- Job: the bearing between a motorcycle's clutch lever and its fixed pivot pin.
- Lever: bore 11.5 mm, 17.8 mm long.
- Pin: nickel-plated steel, 9.5 mm.
- Cheeks of the bracket stand 18 mm apart and cover both ends of the bore.
- Play wanted on the pin: 0.05 to 0.15 mm on the diameter, to limit shake at the lever's tip.
- Motion: 28.8° to and fro at each gear change.
- Load: up to 420 N in use and 1,100 N at worst, always on the side of the bore away from the cable.
- Rain, dust and some grease.
- Fitted by hand at a bench without a press; 12,000 a year.

With no press at the bench, the bush has to spring into place. It is moulded in acetal, which slides well on nickel and needs little grease, and it is split along its length.

Free, it measures 11.7 mm outside and 9.8 mm inside. In the 11.5 mm bore the 1.2 mm split closes by π × 0.2 = 0.6 mm, and the inside becomes 9.6 mm. That leaves 0.1 mm of play on the pin.

The split slants by 12 degrees. Over the length it shifts by 3.7 mm, three times its width, so no line along the pin goes wholly unsupported. It is fitted toward the cable, where the pin does not press.

At 17.4 mm long the bush stays inside the lever, and the cheeks keep it there without a flange. The worst pressure is 1,100 / (9.5 × 17.4) = 6.7 MPa. Small chamfers lead it in.

The part in OpenSCAD (millimetres):

```openscad
// Bush.

$fn = 96;

bush_d = 11.7;
bush_bore = 9.8;
bush_l = 17.4;
bush_split = 1.2;
bush_slant = 12;
bush_edge = 0.3;

// The slanting split, which lets the bush spring into its bore.
module bush_split() {
    rotate([bush_slant, 0, 0])
        translate([0, -bush_split / 2, -bush_l])
            cube([bush_d, bush_split, 2 * bush_l]);
}

module bush() {
    difference() {
        rotate_extrude()
            polygon([
                [bush_bore / 2, -bush_l / 2],
                [bush_d / 2 - bush_edge, -bush_l / 2],
                [bush_d / 2, -bush_l / 2 + bush_edge],
                [bush_d / 2, bush_l / 2 - bush_edge],
                [bush_d / 2 - bush_edge, bush_l / 2],
                [bush_bore / 2, bush_l / 2]
            ]);
        bush_split();
    }
}

bush();
```
